- Keeps a desk phone stand from sliding, and sets the line over which it tips. One lies under each side of a square base.
- Datum: the base's centre and its underside. Each side bows outward on a radius of 210 mm and is 47 mm from the centre at its middle.
- Behind that edge the underside has a flat land about 6 mm wide. A recess 0.4 mm deep will be cut in it to suit the foot.
- The underside must stand 0.6 mm above the desk.
- The stand and phone weigh 4.6 N together; when tipping, one foot takes it all.
- Dry desks indoors.
- 400,000 a year.

Every millimetre outward makes the stand harder to tip, so I use a long narrow strip near the edge instead of a round pad. It is 3.6 mm wide and follows the base's bow on a radius of 207.25 mm. Its outer side then lies 46 mm from the centre, and about 1 mm of land remains outside it.

The arc spans 13°, which makes the strip about 51 mm long with its round ends. Its area is near 180 mm², so even the full 4.6 N presses with only 0.03 MPa and the rubber hardly sinks.

Thickness follows from the recess: 0.4 mm sunk plus 0.6 mm showing gives 1 mm. The recess also takes the sideways push, so the adhesive mainly keeps the strip from falling out. A constant thickness means it can be die cut from self-adhesive EPDM sheet, without a mould.

The model, in build123d:

```python
"""Foot. The origin is the middle of its face on the desk, 44.25 mm from the base's centre and 0.6 mm below the base's underside; +Y points outward, +Z up."""

from build123d import *

BASE_SIDE_R = 210
FOOT_T, FOOT_W, FOOT_ARC, FOOT_INSET = 1, 3.6, 13, 2.75  # a strip under each side


def foot_outline(plane, grown=0):
    """A curved strip about its own middle; it follows a bowed side."""
    r = BASE_SIDE_R - FOOT_INSET
    with BuildSketch(plane) as sketch:
        SlotArc(Edge.make_circle(r, Plane(origin=(0, -r, 0)), 90 - FOOT_ARC / 2, 90 + FOOT_ARC / 2), FOOT_W + 2 * grown)
    return sketch.sketch


with BuildPart() as foot:
    extrude(foot_outline(Plane.XY), amount=FOOT_T)

result = foot.part
```
